Two links open and close the jaws of a small gripper. This part turns with the servo's horn and drives both links equally. Datum is the horn's face, on its axis, z forward.

- The horn is 20.5 mm across, with M2 threads on a 16 mm circle, every 45°, 4.5 mm deep. A centre screw with a 4.7 mm head stands on it.
- The links' pivots lie 14 mm from the axis, opposite each other. Each link is 3 mm thick, from z = 3 to 6, with a round eye of 8 mm.
- On each link stands a fixed bush, 4.5 mm across and 3.5 mm long, under a washer. The driver turns on it.
- Drive torque is limited to 0.6 N m. With the jaws nearly shut, each link pulls with up to 45 N.
- 120 a year, indoors, without moulds.

The links run behind the arms, so the part needs a hub to reach past them: 6.3 mm high, then a 3 mm plate with two arms. That leaves 0.3 mm between link and arm, and 0.2 mm under the washer.

A round hub of 20.8 mm would cut 0.4 mm into the links' eyes, so I narrow it to 18.6 mm on that line, which clears them by 0.7. In the other direction it keeps its full width, and there the two M2 screws go through. Their holes are drilled to 2.05 mm so that the screws carry the torque as dowels, 0.6 / (2 x 0.008) = 38 N each. A 9 mm bore clears the centre screw.

At this load PETG will do, printed solid in 0.1 mm layers. Round each 4.8 mm pivot bore there is 2.2 mm of wall. At 45 N the stress is 45 / (2 x 2.2 x 3) = 3.4 MPa.

CAD program (CadQuery, mm):

```python
"""Crank."""

from math import acos, cos, degrees, radians, sin
import cadquery as cq

FIT = 0.15  # a side, round a link's bush
FITTED = {2: 2.05, 4: 4.1}  # drilled in a jig, as in the servo maker's frames, so that the screws also work as dowels
SHEET, THIN_SHEET = 3, 2
SERVO_H = 34
SERVO_FACE = SERVO_H / 2
HORN_PCD = 16
MOUNT_T = 8
GRIP_BACK = MOUNT_T + THIN_SHEET
GRIP_SERVO = GRIP_BACK + SERVO_FACE
WING_BACK = GRIP_SERVO + SERVO_FACE
WING_FRONT = WING_BACK + THIN_SHEET
CRANK_R, CRANK_T, CRANK_HUB, CRANK_TIP, CRANK_BORE = 14, 3, 10.4, 4.6, 9
LINK_BACK, END_PLAY = WING_FRONT + 3, 0.3  # WING_FRONT is the horn's face; the links start 3 ahead of it
CRANK_BACK = LINK_BACK + SHEET + END_PLAY
BUSH_D = 4.5


def polar(radius, angles):
    return [(radius * cos(radians(a)), radius * sin(radians(a))) for a in angles]


SQUARE = (0, 90, 180, 270)
CRANK_HOLES = polar(HORN_PCD / 2, SQUARE[1::2])

hub = CRANK_BACK - WING_FRONT
lean = degrees(acos((CRANK_HUB - CRANK_TIP) / CRANK_R))
(bx, by), (tx, ty) = polar(CRANK_HUB, [lean])[0], polar(CRANK_TIP, [lean])[0]

arms = (
    cq.Workplane("XY", origin=(0, 0, hub))
    .moveTo(CRANK_R + tx, ty)
    .lineTo(bx, by)
    .threePointArc((0, CRANK_HUB), (-bx, by))
    .lineTo(-CRANK_R - tx, ty)
    .threePointArc((-CRANK_R - CRANK_TIP, 0), (-CRANK_R - tx, -ty))
    .lineTo(-bx, -by)
    .threePointArc((0, -CRANK_HUB), (bx, -by))
    .lineTo(CRANK_R + tx, -ty)
    .threePointArc((CRANK_R + CRANK_TIP, 0), (CRANK_R + tx, ty))
    .close()
    .extrude(CRANK_T)
)

crank = (
    cq.Workplane("XY")
    .slot2D(2 * CRANK_HUB, 2 * CRANK_HUB - 2.2, 90)  # narrow where the links' eyes pass
    .extrude(hub)
    .union(arms)
    .faces(">Z")
    .workplane(origin=(0, 0, 0))
    .pushPoints([(-CRANK_R, 0), (CRANK_R, 0)])
    .hole(BUSH_D + 2 * FIT)
    .pushPoints([(0, 0)])
    .hole(CRANK_BORE)
    .pushPoints(CRANK_HOLES)
    .hole(FITTED[2])
)

result = crank
```
